Each of the two pistons in this pneumatic cylinder seals a barrel that measures 31.975 mm after anodising, and also steadies the rear of its rod; 2,000 are needed a year, for air at 0.7 MPa and up to 60 °C. From its front face, which clamps against a flat spacer, an 11.98 mm rod pilot enters 8 mm, sealed by a 12 x 1.5 mm O-ring, and a countersunk M6 screw holds it from behind. The piston carries a seal of 32 x 24 x 2.8 mm and a split acetal guide ring 4 mm wide with a wall of 1.45 to 1.5 mm; at the rear stop its end, 17 mm back, lands on an elastic ring 19 to 25.8 mm across, while air enters through a 6 mm hole in the barrel centred 14.5 mm back.

The guide ring's play decides how far the rod can tilt, so its groove is the size that matters. It is turned to 28.93 mm: the thickest ring then measures 31.93 mm and keeps 0.045 mm in the cold barrel, enough to run free when the acetal swells at 60 °C.

The piston is 6061-T6, with lands, grooves and pilot bore turned in one chucking so that they run true. Its lands are 31.4 mm across, which leaves the ring to carry the side load.

The seal sits ahead of the ring, clear of the air hole. Behind 13 mm the piston narrows to a 28 mm neck, and air spreads round it even at the rear stop.

The pilot bore is 8.5 mm deep, so the rod's end never touches its floor. A groove at its mouth squeezes the O-ring by 20 %, and the screw's head sinks flush.

The model, in build123d:

```python
"""Piston."""

from build123d import *

edge = 0.3
ring_groove_w = 2
ring_gap = 1.2
piston_d, piston_l, piston_neck_d, piston_neck_z = 31.4, 17, 28, 13
piston_seal_root, piston_seal_z, piston_seal_groove_w = 24, 2, 3.5
wear_root, wear_z, wear_groove_w = 28.93, 7.5, 4.2  # the thickest ring runs free in the anodised barrel, warm and bolted down
pilot_d = 12
piston_bore_depth = 8.5
piston_screw_hole = 6.6
piston_sink_d = 13.44


def half_section(points):
    """A turned outline of (radius, z), ready to revolve about z."""
    with BuildSketch(Plane.XZ) as section:
        Polygon(*points, align=None)
    return section.sketch


def groove(r, root_r, z, w):
    """Four corners of a turned groove."""
    return [(r, z), (root_r, z), (root_r, z + w), (r, z + w)]


r, ring_r, sink_l = piston_d / 2, pilot_d / 2 + ring_gap, (piston_sink_d - piston_screw_hole) / 2
outside = [(r - edge, 0), (r, edge), *groove(r, piston_seal_root / 2, piston_seal_z, piston_seal_groove_w), *groove(r, wear_root / 2, wear_z, wear_groove_w),
           (r, piston_neck_z - edge), (r - edge, piston_neck_z), (piston_neck_d / 2, piston_neck_z), (piston_neck_d / 2, piston_l - edge), (piston_neck_d / 2 - edge, piston_l)]
inside = [(ring_r + edge, 0), (ring_r, edge), (ring_r, ring_groove_w), (pilot_d / 2, ring_groove_w), (pilot_d / 2, piston_bore_depth),
          (piston_screw_hole / 2, piston_bore_depth), (piston_screw_hole / 2, piston_l - sink_l), (piston_sink_d / 2, piston_l)]
with BuildPart() as piston:
    revolve(half_section(outside + inside[::-1]), Axis.Z)

result = piston.part
```
